A racing quadcopter needs a 4 inch propeller that turns clockwise seen from above and gives 6.5 N at 30,000 rpm, where it should advance at least 50 m/s; unloaded, on a full battery, the motor reaches 43,700 rpm. It stands on a serrated metal face 15 mm wide, round a 5 mm stud 12.5 mm long whose M5 thread begins 5 mm up, and a 5 mm high lock nut holds it down. It strikes gates and ground often and must bend before it shatters. The craft take 1,000 a year, and spares come on top, so it must be cheap.

Many cheap, twisted, identical blades mean injection moulding, and polycarbonate is tough enough for knocks. The pitch is 4.3 inches, 55 m/s at 30,000 rpm. Outside radius 30 the three blades are a true helix, 19 degrees at the tip; inside they stay at 30 degrees instead of growing steeper.

Measured upright, the thickness falls from about 2.5 mm at the hub to 1.25 at the tip, and no edge is thinner than 0.5, so the mould fills. The sections lie nearly level, 3.4 to 4.3 mm above the seat: the blade's pull then adds little bending at the root. For an even section it is about 15 MPa at 30,000 rpm and 31 MPa at 43,700, roughly half of what polycarbonate yields at. A 0.8 mm fillet joins blade and hub.

The hub is 12.6 x 7 mm, which puts its top above the start of the thread and leaves room for the nut. Three pockets from below, 5.5 deep, bring its walls to about 1.2 mm. The bore is reamed to 5 mm so that the propeller runs true.

The model, in CadQuery:

```python
"""Propeller CW."""

import math
import cadquery as cq

BLADES, HUB_D, HUB_H, HUB_BORE, DRAFT = 3, 12.6, 7, 5, 0.5
HUB_POCKET_R, HUB_POCKET_W, HUB_POCKET_SWEEP, HUB_POCKET_H = 4.4, 1.4, 86, 5.5
PITCH, ROOT_ANGLE = 4.3 * 25.4, 30  # the blade is a true helix, until inside a radius of 30 it would grow steeper than this
CAMBER, NOSE_T, TAIL_T, ROOT_BLEND = 0.04, 0.6, 0.5, 0.8
AEROFOIL = [(0, 0), (0.08, 0.6), (0.3, 1), (0.6, 0.98), (0.85, 0.78), (1, 0)]  # share of the chord, and of the thickness beyond the edges' own
BLADE_ROWS = [(4.5, 3.2, 2.9, 3.3, 2.6), (9.5, 5.8, 3.8, 3.6, 2.2), (15, 6.9, 4.1, 3.9, 1.9), (21.5, 7.4, 3.9, 4, 1.7),
              (29, 7.4, 3.8, 4, 1.6), (37.5, 6.6, 3.4, 4, 1.5), (45, 4.9, 3, 4.1, 1.35), (50.4, 2.4, 1.8, 4.3, 1.25)]


def arc_slot(radius, start, sweep, width):
    def at(r, angle, along=0):
        a = math.radians(angle)
        return (r * math.cos(a) - along * math.sin(a), r * math.sin(a) + along * math.cos(a))

    inner, outer = radius - width / 2, radius + width / 2
    middle, end = start + sweep / 2, start + sweep
    return (
        cq.Workplane("XY")
        .moveTo(*at(outer, start))
        .threePointArc(at(outer, middle), at(outer, end))
        .threePointArc(at(radius, end, width / 2), at(inner, end))
        .threePointArc(at(inner, middle), at(inner, start))
        .threePointArc(at(radius, start, -width / 2), at(outer, start))
        .close()
    )


def on_camber(row, hand, share):
    """The point of the camber line that lies this share of the chord behind the leading edge."""
    x, ahead, behind, height, _ = row
    angle, width = min(math.atan(PITCH / math.tau / x), math.radians(ROOT_ANGLE)), ahead + behind
    rise = width * math.tan(angle) * (0.5 - share) + 4 * CAMBER * width / math.cos(angle) * share * (1 - share)
    return cq.Vector(x, hand * (ahead - share * width), height + rise)


def blade_section(row, hand):
    def skin(side):
        return [on_camber(row, hand, share) + cq.Vector(0, 0, side * (full * row[4] + (1 - full) * (NOSE_T + share * (TAIL_T - NOSE_T))) / 2) for share, full in AEROFOIL]

    lower, upper = skin(-1), skin(1)
    return cq.Wire.assembleEdges([
        cq.Edge.makeSpline(upper),
        cq.Edge.makeLine(upper[-1], lower[-1]),
        cq.Edge.makeSpline(lower[::-1]),
        cq.Edge.makeLine(lower[0], upper[0]),
    ])


hand = -1

blade = cq.Solid.makeLoft([blade_section(row, hand) for row in BLADE_ROWS])
blades = cq.Workplane("XY").polarArray(0, 0, 360, BLADES).eachpoint(lambda loc: blade.moved(loc))

taper = HUB_H * math.tan(math.radians(DRAFT))
hub = cq.Workplane(obj=cq.Solid.makeCone(HUB_D / 2, HUB_D / 2 - taper, HUB_H))

# the blade roots are the only edges wholly between the hub's two ends
roots = cq.selectors.BoxSelector((-HUB_D, -HUB_D, 0.1), (HUB_D, HUB_D, HUB_H - 0.1), boundingbox=True)
prop = hub.union(blades).edges(roots).fillet(ROOT_BLEND)

prop = prop.cut(cq.Workplane("XY").circle(HUB_BORE / 2).extrude(HUB_H))  # reamed, so that it runs true
for k in range(BLADES):  # cored from below for even walls
    pocket = arc_slot(HUB_POCKET_R, 360 / BLADES * (k + 0.5) - HUB_POCKET_SWEEP / 2, HUB_POCKET_SWEEP, HUB_POCKET_W)
    prop = prop.cut(pocket.extrude(HUB_POCKET_H, taper=DRAFT))

result = prop
```
